A 6.8 g pouch cell of 20 x 27 x 7 mm lies in the belly of a pocket quadcopter and has to be changed by hand after each flight, yet stay in when the craft falls 1 m. Its underside is level with the belly's outer face at z 10.8 mm above the ground, centred at y 2.15 (x and y from the body's centre, nose toward -y); the 0.95 mm floor beside it has edges at x ±11.25 with four slots, which allow 2.6 mm of forward slide to closed places at y -8.5 and 10 on +x and -9.8 and 10 on -x, and the bay's rear wall at y 15.9 has a 45° chamfer. Below the cell, a connector pair of 6 x 11 x 3 mm centred at (2.75, -1.2) needs room, with 1 mm leads that come down near (-11, -2.35); 200,000 a year.

Two jobs are kept apart here: rigid hooks carry the cell, and a light spring only stops the slide. The four hooks are 0.85 mm thick and 2.4 mm long, and each barb lies 0.75 mm over the floor's edge. Their uneven spacing lets the hatch on one way round only.

The spring is a tongue, 10 mm wide between two slots, with a 0.6 mm catch that clicks in before the chamfered wall. From root to catch it is 4.5 mm long, so with a stiff root it strains by 1.5 x 0.9 x 0.6 / 4.5² = 4%. That is high for daily use and has to be tested.

PA6 is chosen for this tongue, and moulding makes it in one piece with the hooks. The plate is 0.9 mm thick. A hollow 3.2 mm deep takes the 3 mm connector, with a branch for the leads, and five ribs under it give the thumb a grip.

The model, in FreeCAD:

```python
"""Battery hatch."""

import math
import FreeCAD as App
import Part
from FreeCAD import Vector

WALL = 0.95
HALF = 17.5
BELLY_Z = 10.8
CELL = (20, 27, 7)  # a 702025 pouch with its protection board folded over the front end
CELL_Y, BAY_GAP = 2.15, 0.25
HATCH_T = 0.9
HATCH_PLAY = 0.15
HATCH_FRONT, HATCH_REAR = -12.3, 16.5
DISH_X, DISH_FRONT, DISH_REAR, DISH_DEEP, DISH_LEAN = 7.4, -13.1, 8.5, 3.2, 0.6  # the hatch's hollow for the connector and its leads
EAR_X, EAR_FRONT, EAR_REAR = -11.3, -6.2, 0.8  # the branch of that hollow in which the pigtail comes down
HOOKS = [(1, -8.5), (1, 10), (-1, -9.8), (-1, 10)]  # side and y: unevenly spaced, so that the hatch fits one way only
HOOK_L, HOOK_T, HOOK_OUT, HOOK_LIFT = 2.4, 0.85, 0.85, 0.05
TONGUE_W, TONGUE_ROOT, TONGUE_SLOT, CATCH = 10, 11.4, 1, 0.6  # the sprung tongue and the height of its catch, which lets go at about 5 N
GRIP_RIBS, GRIP_RIB = 5, (10, 1, 0.3)
BAY = (CELL[0] + 2 * BAY_GAP, CELL[1] + 2 * BAY_GAP)
BAY_X = BAY[0] / 2
BAY_REAR = CELL_Y + BAY[1] / 2
FLOOR_Z = BELLY_Z + WALL
HOOK_X, HOOK_Z = BAY_X + 0.05 + HOOK_T, FLOOR_Z + HOOK_LIFT  # a hook's outer face, and the underside of its barb
HOOK_PLACES = [App.Placement(Vector(0, y, 0), App.Rotation(Vector(0, 0, 1), 90 - 90 * side)) for side, y in HOOKS]


def prism(points, along):
    """A polygon drawn out along a vector."""
    return Part.Face(Part.makePolygon(points + points[:1])).extrude(along)


def block(x0, x1, y0, y1, z0, z1, draft=0.0):
    """A rib or pocket that narrows from z0 to z1."""
    wires = []
    for z, d in ((z0, 0), (z1, abs(z1 - z0) * math.tan(math.radians(draft)))):
        corners = [Vector(x0 + d, y0 + d, z), Vector(x1 - d, y0 + d, z), Vector(x1 - d, y1 - d, z), Vector(x0 + d, y1 - d, z)]
        wires.append(Part.makePolygon(corners + corners[:1]))
    return Part.makeLoft(wires, True, True)


def rounded_rectangle(x0, x1, y0, y1, z, radius):
    """The outline of a level rectangle with round corners."""
    r, m = radius, radius * (1 - math.sqrt(0.5))
    p = [Vector(x, y, z) for x, y in (
        (x0 + r, y0), (x1 - r, y0), (x1 - m, y0 + m),
        (x1, y0 + r), (x1, y1 - r), (x1 - m, y1 - m),
        (x1 - r, y1), (x0 + r, y1), (x0 + m, y1 - m),
        (x0, y1 - r), (x0, y0 + r), (x0 + m, y0 + m))]
    edges = []
    for i in range(0, 12, 3):
        edges.append(Part.LineSegment(p[i], p[i + 1]).toShape())
        edges.append(Part.Arc(p[i + 1], p[i + 2], p[(i + 3) % 12]).toShape())
    return Part.Wire(edges)


def hopper(first, second, radius):
    """The solid between two level rectangles, each (x0, x1, y0, y1, z), with round corners."""
    return Part.makeLoft([rounded_rectangle(*first, radius), rounded_rectangle(*second, radius)], True, True)


def hook():
    """A rigid hook that slides over the belly's floor and carries the cell."""
    top = HOOK_Z + HATCH_T
    profile = [(HOOK_X - HOOK_T, BELLY_Z), (HOOK_X, BELLY_Z), (HOOK_X, HOOK_Z), (HOOK_X + HOOK_OUT, HOOK_Z), (HOOK_X + HOOK_OUT, top - 0.3), (HOOK_X + HOOK_OUT - 0.3, top),
               (HOOK_X - HOOK_T, top)]
    body = prism([Vector(x, -HOOK_L / 2, z) for x, z in profile], Vector(0, HOOK_L, 0))
    return body.cut(under_hook())


def under_hook():
    """The room under a hook's barb, with a lead-in at each end."""
    end = HOOK_L / 2
    profile = [(-end, BELLY_Z), (end, BELLY_Z), (end, HOOK_Z + 0.25), (end - 0.4, HOOK_Z), (0.4 - end, HOOK_Z), (-end, HOOK_Z + 0.25)]
    return prism([Vector(HOOK_X, y, z) for y, z in profile], Vector(2 * HOOK_OUT, 0, 0))


def dish(wall):
    """The hatch's hollow, with its branch for the pigtail; grown by the wall, its outside."""
    top, low, steep, flat = BELLY_Z - wall, BELLY_Z - DISH_DEEP - wall, 0.85 * wall, 0.45 * wall
    x, front, rear, radius = DISH_X + steep, DISH_FRONT - flat, DISH_REAR + steep, 1 + wall
    hollow = hopper((-x, x, front, rear, top), (DISH_LEAN - x, x - DISH_LEAN, front + DISH_DEEP, rear - DISH_LEAN, low), radius)
    branch = hopper((EAR_X - flat, 0, EAR_FRONT - steep, EAR_REAR + steep, top),
                    (EAR_X - flat + DISH_DEEP, 0, EAR_FRONT - steep + DISH_LEAN, EAR_REAR + steep - DISH_LEAN, low), radius)
    return hollow.fuse(branch).removeSplitter()


def make_battery_hatch():
    """Goes up into the belly and slides forward on four hooks, until the catch on its tongue clicks in before the bay's rear wall."""
    outline = [(-HOOK_X, HATCH_FRONT), (-DISH_X - 1, HATCH_FRONT), (-DISH_X - 1, DISH_FRONT - 1),
               (DISH_X + 1, DISH_FRONT - 1), (DISH_X + 1, HATCH_FRONT), (HOOK_X, HATCH_FRONT),
               (HOOK_X, HATCH_REAR), (-HOOK_X, HATCH_REAR), (-HOOK_X, EAR_REAR + 1),
               (EAR_X - 1, EAR_REAR + 1), (EAR_X - 1, EAR_FRONT - 1), (-HOOK_X, EAR_FRONT - 1)]
    down = Vector(0, 0, -HATCH_T)
    hatch = prism([Vector(x, y, BELLY_Z) for x, y in outline], down)
    hatch = hatch.makeFillet(0.5, [e for e in hatch.Edges if e.BoundBox.ZLength > HATCH_T / 2])
    for side in (-1, 1):
        x = side * (TONGUE_W + TONGUE_SLOT) / 2
        slot = rounded_rectangle(x - TONGUE_SLOT / 2, x + TONGUE_SLOT / 2, TONGUE_ROOT, TONGUE_ROOT + HALF, BELLY_Z, 0.45)
        hatch = hatch.cut(Part.Face(slot).extrude(down))
    hatch = hatch.fuse(dish(HATCH_T)).cut(dish(0))

    details = [hook().transformed(place.toMatrix()) for place in HOOK_PLACES]
    # the catch: 40 degrees to go in, 45 to come out
    profile = [(BAY_REAR + CATCH, BELLY_Z), (BAY_REAR, BELLY_Z + CATCH), (BAY_REAR - 0.1, BELLY_Z + CATCH), (BAY_REAR - 0.1 - CATCH / math.tan(math.radians(40)), BELLY_Z)]
    half_width = TONGUE_W / 2 - HATCH_PLAY
    details.append(prism([Vector(-half_width, y, z) for y, z in profile], Vector(2 * half_width, 0, 0)))
    under = BELLY_Z - DISH_DEEP - HATCH_T
    for i in range(GRIP_RIBS):  # for the thumb
        y = (i - (GRIP_RIBS - 1) / 2) * 2.5 * GRIP_RIB[1]
        details.append(block(-GRIP_RIB[0] / 2, GRIP_RIB[0] / 2, y - GRIP_RIB[1] / 2, y + GRIP_RIB[1] / 2, under, under - GRIP_RIB[2], 20))
    return hatch.multiFuse(details).removeSplitter()


result = make_battery_hatch()
Part.show(result)
```
